Covers and seals the power connection on top of a servo motor, and holds its cable against pull, push and twist.
- Datum: the housing's flat top, midway between two M2.5 threads at y ±8.1; x rearward. The threads go through into the motor, and thread locker on the screws seals them.
- The cable is already connected when this part is fitted. It leaves forward: 5.4 mm jacket, with a hexagon ferrule crimped on, 7 mm across flats and 2.5 long.
- Inside: a plug 3 x 8 mm at x 3, its top 6.6 mm up, which must not lift; and an earth lug screwed down at x 4.8, y 5.8, with a barrel 9.3 mm high.
- The housing ends at x 8.2. Behind it comes a cast rim that may stand slightly proud.
- Room: 12 mm to each side, 16 mm high.
- A rubber ring in one piece with the cable's grommet will be shaped to suit. IP65.
- 20,000 a year, flame-retardant.

Since the cable is in place first, the outlet can't be a closed hole. It is an arched notch, open below, and the block drops over cable and grommet together. I mould it in PA6-GF30 V0, stiff enough to press a seal between two screws.

Inside, a rib stands before the ferrule and one behind it, with cheeks along its flats, all with 0.1 mm of play. They take pull, push and twist, so none reaches the solder joints. Two more stops end 0.2 mm above the plug.

The side walls are 1.8 mm, but 1.4 along the ridge, and the roof 1.5. Only the ridge over the cable and the rear over the earth lug rise to 12.3 mm. The shoulders stay at 7 mm, where M2.5 x 10 screws still find 3 mm of thread.

A rebate 0.8 mm deep round the room squeezes a 1 mm seal by 20%. The rear lip overhangs the cast rim by 0.7 mm, so I relieve it by 0.3 underneath, and the block seats on the housing alone.

The part in build123d (millimetres):

```python
"""Power block."""

import math
from build123d import *

FRAME = 40
CLEAR_M25 = 2.8
CORE_DRAFT = 6
MOULD_DRAFT = 1
EDGE_R = 0.4  # the shoulders' outer edges
RIB_DRAFT = 0.5
LEAD_AT = 39.8
BLOCK_AT = 36.8
BLOCK_FRONT = -7.8
BLOCK_REAR = 8.9
BLOCK_HALF = 10.4
BLOCK_NOSE_HALF = 7.5
BLOCK_KNEE = -0.8
BLOCK_H = 12.3
SHOULDER_H = 7
RIDGE_HALF = 5.6
RIDGE_FRONT = -7.2
RIDGE_REAR = 2.7
BLOCK_WALL = 1.8
BLOCK_ROOF = 1.5
ROOM_FRONT = RIDGE_FRONT + BLOCK_ROOF
BLOCK_SCREW_Y = 8.1
ARCH_R = 4.7
ARCH_PROUD = 0.4
OUTLET_H = 5.8
OUTLET_R = 3.8  # a notch, open below: the block goes on over the plugged cable
OUTLET_DRAFT = 3
POWER_CABLE_D = 5.4
FERRULE_FLATS = 7
FERRULE_L = 2.5
FERRULE_PLAY = 0.1
ANCHOR_RIB = 1  # one before the ferrule and one behind it
ANCHOR_GAP = 4.8  # in the rear rib, for the cores
FERRULE_FRONT = ROOM_FRONT + ANCHOR_RIB + FERRULE_PLAY
SEAL_W = 0.9
SEAL_REBATE = 0.8
BLOCK_RELIEF = 0.3  # under its rear lip, which overhangs the rear shield's cast rim: the block seats on the housing alone
HEADER_T = 1
PLUG_H = 5.6
PLUG_STOP_Y = 3  # two ribs in the block keep the plug down


def polar(radius, angle):
    return radius * math.cos(math.radians(angle)), radius * math.sin(math.radians(angle))


def slope(height, angle):
    return height * math.tan(math.radians(angle))


def drafted(outline, z, height, angle):
    """The outline extruded up from z, its sides leaning in by the draft angle."""
    with BuildPart() as prism:
        extrude(Pos(0, 0, z) * outline, amount=height, dir=(0, 0, 1))
        draft([f for f in prism.faces() if abs(f.normal_at().Z) < 0.1], Plane.XY.offset(z), angle)
    return prism.part


def mirrored_outline(*corners):
    """A face symmetric about x, through the (x, y, radius) corners of one half."""
    both = [*[(x, -y, r) for x, y, r in corners], *corners[::-1]]
    with BuildSketch() as outline:
        Polygon(*[(x, y) for x, y, _ in both], align=None)
        for x, y, r in both:
            fillet(outline.vertices().sort_by_distance((x, y, 0))[0], r)
    return outline.sketch


def block_room(grow=0.0):
    front, rear, half = ROOM_FRONT - grow, BLOCK_REAR - BLOCK_WALL + grow, BLOCK_HALF - BLOCK_WALL + grow
    boss = 3.1 - grow
    return mirrored_outline((front, BLOCK_SCREW_Y - boss, 0.8 + grow), (boss, BLOCK_SCREW_Y - boss, 2.6 - grow), (boss, half, 0.8 + grow), (rear, half, 0.8 + grow))


def arch(radius, front, rear, lean, foot=0.0):
    """Round over the cable's axis and widening down to the foot, from x = front to rear."""
    side, rise = polar(radius, lean)
    toe = side + slope(OUTLET_H + rise - foot, lean)
    with BuildPart() as arched:
        with BuildSketch(Plane.YZ.offset(front)):
            with BuildLine():
                Polyline((-side, OUTLET_H + rise), (-toe, foot), (toe, foot), (side, OUTLET_H + rise))
                ThreePointArc((side, OUTLET_H + rise), (0, OUTLET_H + radius), (-side, OUTLET_H + rise))
            make_face()
        extrude(amount=rear - front)
    return arched.part


def patch(front, rear, width, y=0.0):
    """A rectangle from x = front to rear."""
    with BuildSketch() as rectangle:
        with Locations((front, y)):
            Rectangle(rear - front, width, align=(Align.MIN, Align.CENTER))
    return rectangle.sketch


def block_ribs():
    """The cable's anchor: a rib before the ferrule, cheeks along its flats and a rib behind it; and two stops over the plug."""
    pocket_front, pocket_rear = FERRULE_FRONT - FERRULE_PLAY, FERRULE_FRONT + FERRULE_L + FERRULE_PLAY
    lean, stop = slope(OUTLET_H, RIB_DRAFT), LEAD_AT - BLOCK_AT - ANCHOR_RIB / 2
    with BuildPart() as ribs:
        add(drafted(patch(ROOM_FRONT - ANCHOR_RIB, pocket_front + FERRULE_L / 2, 2 * BLOCK_HALF), 0, BLOCK_H, -RIB_DRAFT))
        add(drafted(patch(pocket_front - lean, pocket_rear, FERRULE_FLATS + 2 * (FERRULE_PLAY + lean)), 0, BLOCK_H, RIB_DRAFT), mode=Mode.SUBTRACT)
        add(arch(POWER_CABLE_D / 2 + FERRULE_PLAY, BLOCK_FRONT, pocket_rear, RIB_DRAFT), mode=Mode.SUBTRACT)
        add(drafted(patch(pocket_rear + lean, pocket_rear + ANCHOR_RIB, 2 * BLOCK_HALF), 0, BLOCK_H, -RIB_DRAFT) - arch(ANCHOR_GAP / 2, pocket_front, 0, RIB_DRAFT))
        for side in (-1, 1):
            add(drafted(patch(stop, stop + ANCHOR_RIB, 2 * ANCHOR_RIB, side * (PLUG_STOP_Y + ANCHOR_RIB)), HEADER_T + PLUG_H + 2 * FERRULE_PLAY, BLOCK_H / 2, -MOULD_DRAFT))
    return ribs.part


def block_hollow():
    """Room for the plug and the earth lug, the seal's rebate and the outlet's notch."""
    inner, step, half = RIDGE_HALF - BLOCK_ROOF + 0.2, RIDGE_REAR + BLOCK_ROOF, BLOCK_HALF - BLOCK_WALL
    attic = mirrored_outline((ROOM_FRONT, inner, 0.3), (step, inner, 2.6), (step, half, 0.8), (BLOCK_REAR - BLOCK_WALL, half, 0.8))
    with BuildPart() as hollow:
        add(drafted(block_room(), 0, SHOULDER_H - BLOCK_WALL, MOULD_DRAFT))
        add(drafted(attic, 0, BLOCK_H - BLOCK_ROOF, MOULD_DRAFT))
        add(block_ribs(), mode=Mode.SUBTRACT)
        extrude(block_room(SEAL_W), amount=SEAL_REBATE)
        add(arch(OUTLET_R, BLOCK_FRONT - ARCH_PROUD - 1, ROOM_FRONT, OUTLET_DRAFT))
        add(arch(POWER_CABLE_D / 2 + FERRULE_PLAY, BLOCK_FRONT, FERRULE_FRONT, RIB_DRAFT))
    return hollow.part


def block_relief(reach=FRAME / 2):
    """What is taken from under the rear lip."""
    return drafted(patch(BLOCK_REAR - BLOCK_WALL, reach, FRAME), 0, BLOCK_RELIEF, CORE_DRAFT)


foot = SHOULDER_H - 2 * EDGE_R
inset = slope(foot, MOULD_DRAFT)
rear, half = BLOCK_REAR - inset, BLOCK_HALF - inset
with BuildPart() as block:
    base = mirrored_outline((BLOCK_FRONT, BLOCK_NOSE_HALF, 2), (BLOCK_KNEE, BLOCK_HALF, 3), (BLOCK_REAR, BLOCK_HALF, 1.2))
    add(drafted(base, 0, SHOULDER_H, MOULD_DRAFT))
    fillet(block.edges().group_by(Axis.Z)[-1], EDGE_R)
    ridge = mirrored_outline((RIDGE_FRONT, RIDGE_HALF, 1), (RIDGE_REAR, RIDGE_HALF, 2.5), (RIDGE_REAR, half, 0.8), (rear, half, 1.2 - inset))
    add(drafted(ridge, foot, BLOCK_H - foot, MOULD_DRAFT))
    fillet(block.edges().group_by(Axis.Z)[-1], 0.6)
    add(arch(ARCH_R, BLOCK_FRONT - ARCH_PROUD, ROOM_FRONT, OUTLET_DRAFT))  # round the cable outlet
    add([block_hollow(), block_relief()], mode=Mode.SUBTRACT)
    with Locations((0, BLOCK_SCREW_Y), (0, -BLOCK_SCREW_Y)):
        Hole(CLEAR_M25 / 2)

result = block.part
```
